- Hand screw with two uses on a microscope: two centre the rotating stage, one locks the condenser. Distances count from the optical axis.
- Stage: the screw lies level in an M4 thread that runs from 47 to 57.5 mm. It pushes a steel ring whose outer wall, at 45.3 mm, slopes 15 degrees from vertical. It must move the ring 1 mm either way against a spring, which presses with 18 N when centred and 26 N at most.
- The stage's rim, 58.5 mm in radius, turns 3.85 mm above the screw's axis. A stage knob sweeps past at 69.5 mm.
- Condenser: M4 thread from 18.4 to 31 mm; the screw presses on a cylindrical sleeve of 36.8 mm.
- Turned by finger and thumb, without tools.
- Dry indoor use. 900 a year, three to an instrument.

Both uses want an M4 screw of similar reach, so one turned brass part serves for all three places.

The tip is a ball of 1.5 mm radius. On the ring's 15 degree slope a flat end would bear on its edge; the ball touches at one point wherever the ring stands. At 0.7 mm a turn, the 1 mm of adjustment takes about 1.4 turns.

The grip is 8 mm across, so it stands 4 mm above the screw's axis and would foul the rim, which is at 3.85. It therefore starts 13 mm from the ball's centre. With the stage centred its full width begins 60.3 mm from the optical axis, 1.8 mm outside the rim. Screwed in by 1 mm it keeps that gap, since it pushes the stage and its rim ahead of it by as much. The outer end lies at 66.3 mm and stays clear of the passing knob.

The thread runs to 11.9 mm from the ball's centre. That leaves 1.2 mm outside the bracket for inward travel. The grip is a thin collar and a thicker head with a neck 2 mm long between them.

CAD program (build123d, mm):

```python
"""Centring screw."""

from build123d import *

TIP_R = 1.5


def outline(*corners):
    """A polygon; a third number rounds that corner."""
    with BuildSketch() as sketch:
        Polygon(*[c[:2] for c in corners], align=None)
        for u, v, radius in (c for c in corners if len(c) == 3):
            fillet(sketch.vertices().sort_by_distance((u, v, 0))[0], radius)
    return sketch.sketch


def turned(*corners, mode=Mode.ADD):
    """Revolves corners (r, z) about the z axis."""
    revolve(Plane.XZ * outline(*corners), Axis.Z, mode=mode)


def round_tip(length, d):
    """A ball-ended nose at z = 0 on a shank of d."""
    Sphere(TIP_R)
    turned((0, 0), (TIP_R, 0), (TIP_R, 0.8), (d / 2, 0.8 + d / 2 - TIP_R), (d / 2, length), (0, length))


with BuildPart() as screw:
    round_tip(14, 4)
    turned((0, 13), (2, 13), (4, 13.5), (4, 14.5), (2, 15), (2, 17), (3.7, 17), (4, 17.3), (4, 19.2), (3.7, 19.5), (0, 19.5))

result = screw.part
```
